Four lamps light a duct for a crawler's cameras, and each needs a ring that holds its lens, seals it and can be undone to change the light. The ring goes into an M20 × 1 thread 6.5 mm deep in the aluminium body; the lens has a 15 mm body and a rim 18.6 mm across and 1.9 mm thick, and behind it a 16 × 1.5 O-ring lies on a seat 8.1 mm below the body's face. The lens dome ends 1.3 mm above that face when the rim's front is 5 mm below it, and must be shielded from knocks without losing much light to the sides. There is 13 mm of free radius and 5 mm of height, dust and wash water are usual, and 480 rings are needed a year.

Sealing depends on depth, so the ring stops on the body's face and not on the lens. Its tail is 5 mm long. That leaves 8.1 - 5 - 1.9 = 1.2 mm for the 1.5 mm O-ring, a squeeze of a fifth each time.

The tail's bore is 15.2 mm. It passes the lens body and presses on the rim. A relief behind the head lets the M20 × 1 thread run out and the head seat flat.

The head is 23 mm across and stands 3.5 mm proud, so its edge is 2.2 mm above the dome and takes the knocks. Its mouth opens from 15.2 to 20 mm, which lets light out sideways.

Six shallow scallops in the front edge take a crown key; with 1.5 mm free round the head, a spanner has no room. I turn the ring from 6061-T6 bar, mill the scallops and anodise it black.

The model, in CadQuery:

```python
"""Lamp bezel. z = 0 bears on the body. The scallops take a crown key."""

import cadquery as cq

LEAD = 0.5  # bevel round the head's outer front edge
BEZEL_D, BEZEL_H, BEZEL_MOUTH_D, BEZEL_BORE_D = 23, 3.5, 20, 15.2
SCALLOPS, SCALLOP_R, SCALLOP_DEPTH = 6, 6, 0.8
LAMP_THREAD_D, BEZEL_TAIL, BEZEL_RELIEF_D, BEZEL_RELIEF_W = 20, 5, 18.6, 1.5  # M20 x 1


def turned(corners):
    """A body of revolution about z, from its (diameter, z) corners."""
    return (
        cq.Workplane("XZ")
        .polyline([(d / 2, z) for d, z in corners])
        .close()
        .revolve(360, (0, 0, 0), (0, 1, 0))
    )


bezel = turned([
    (BEZEL_BORE_D, -BEZEL_TAIL),
    (LAMP_THREAD_D - 1.2, -BEZEL_TAIL),
    (LAMP_THREAD_D, 0.6 - BEZEL_TAIL),
    (LAMP_THREAD_D, -BEZEL_RELIEF_W),
    (BEZEL_RELIEF_D, -BEZEL_RELIEF_W),
    (BEZEL_RELIEF_D, 0),
    (BEZEL_D, 0),
    (BEZEL_D, BEZEL_H - LEAD),
    (BEZEL_D - 2 * LEAD, BEZEL_H),
    (BEZEL_MOUTH_D, BEZEL_H),
    (BEZEL_BORE_D, 0),
])

scallop = (
    cq.Workplane("YZ", origin=(0, 0, BEZEL_H - SCALLOP_DEPTH + SCALLOP_R))
    .circle(SCALLOP_R)
    .extrude(BEZEL_D)
)
for i in range(SCALLOPS):
    bezel = bezel.cut(scallop.rotate((0, 0, 0), (0, 0, 1), i * 360 / SCALLOPS))

result = bezel
```
